Please design the end piece that joins an actuator's piston rod to the rotor's control tube.

The datum is the rod's rear end face, on its axis. The rod has a 3/8-24 internal thread 17 mm deep; a cross pin blocks the bore from 18.7 mm. The tube's rod end is 11.1 mm wide and turns on a 1/4 inch (6.35 mm) bolt, which lies left to right, 35.6 mm behind the datum. Leave 12 mm clear around the bolt's axis for it. The length must adjust by 2 mm either way.

A 5.5 mm thick check nut goes against the rod. A standard locking key, 1.57 mm thick, lies under the nut on the left side: its inner face runs 3.25 mm from the axis, and its leg reaches 3 mm behind the datum.

The worst load is 4.45 kN along the rod, push or pull. Outdoors, -54 to +82 °C. Make 300 a year.

A threaded shank gives the adjustment. It enters the rod by 14 mm, so 12 to 16 mm is engaged over the range, and its tip stays clear of the cross pin. The neck stands 11.5 mm behind the rod, which leaves room for the nut at either setting.

The piece is turned from 42CrMo4 bar: a 22 mm head with a ball-shaped end, milled to 17.5 mm across. An 11.3 mm slot takes the rod end, and its floor is 13.6 mm from the bolt. Each arm is 3.1 mm thick. Beside the bolt hole the two arms have 63 mm², so 4.45 kN gives 71 MPa.

A 1.65 mm wide keyway in the shank, with its floor 3.2 mm from the axis, takes the key. It is milled last and runs 7.5 mm behind the rod's face, so the key fits at every setting. Then the whole piece is plated with 5 µm of zinc-nickel, as bare 42CrMo4 rusts outdoors. The thread's stress area, less the keyway, is 55 mm², or 81 MPa.

CAD program (CadQuery, mm):

```python
"""Output clevis. The origin is the datum; Z runs aft, and X to the right along the bolt."""

from math import radians, cos, sin
import cadquery as cq

UNF_3_8_D = 9.53  # 3/8-24, the shank's thread
END_GRIP = 14
END_SLOT_W = 1.65
END_KEYWAY_R = 3.2
END_KEYWAY_L = 7.5
CLEVIS_EYE, CLEVIS_HOLE, CLEVIS_D, CLEVIS_W, CLEVIS_SLOT, CLEVIS_NECK, CLEVIS_ROOT, CLEVIS_THROAT = 35.6, 6.35, 22, 17.5, 11.3, 11.5, 18, 22
LEFT = (-1, 0, 0)
UP = (0, 0, 1)


def end_keyway(plane, start, end):
    """The keyway in the clevis's shank, on its left side; start and end lie along the plane's x."""
    return (
        cq.Workplane(plane)
        .center((start + end) / 2, 0)
        .slot2D(abs(end - start), END_SLOT_W)
        .extrude(UNF_3_8_D / 2)
    )


CLEVIS_OUTLINE = [(UNF_3_8_D - 1.6, -END_GRIP), (UNF_3_8_D, -END_GRIP + 0.8), (UNF_3_8_D, CLEVIS_NECK),
                  (CLEVIS_SLOT, CLEVIS_NECK), (CLEVIS_D, CLEVIS_ROOT), (CLEVIS_D, CLEVIS_EYE)]

clevis = (
    cq.Workplane("XZ")
    .polyline([(0, -END_GRIP)] + [(d / 2, z) for d, z in CLEVIS_OUTLINE])
    .threePointArc(
        (CLEVIS_D / 2 * cos(radians(45)), CLEVIS_EYE + CLEVIS_D / 2 * sin(radians(45))),
        (0, CLEVIS_EYE + CLEVIS_D / 2),
    )
    .close()
    .revolve(360, (0, 0, 0), (0, 1, 0))
    .intersect(cq.Workplane("XY").box(CLEVIS_W, 2 * CLEVIS_D, 4 * CLEVIS_EYE))
)

slot = (
    cq.Workplane("XY", origin=(0, 0, CLEVIS_THROAT))
    .box(CLEVIS_SLOT, 2 * CLEVIS_D, CLEVIS_EYE, centered=(True, True, False))
)
bolt = (
    cq.Workplane("YZ", origin=(0, 0, CLEVIS_EYE))
    .circle(CLEVIS_HOLE / 2)
    .extrude(CLEVIS_W, both=True)
)
keyway = end_keyway(
    cq.Plane(origin=(-END_KEYWAY_R, 0, 0), xDir=UP, normal=LEFT),
    -END_GRIP - END_SLOT_W,
    END_KEYWAY_L,
)

result = clevis.cut(slot).cut(bolt).cut(keyway)
```
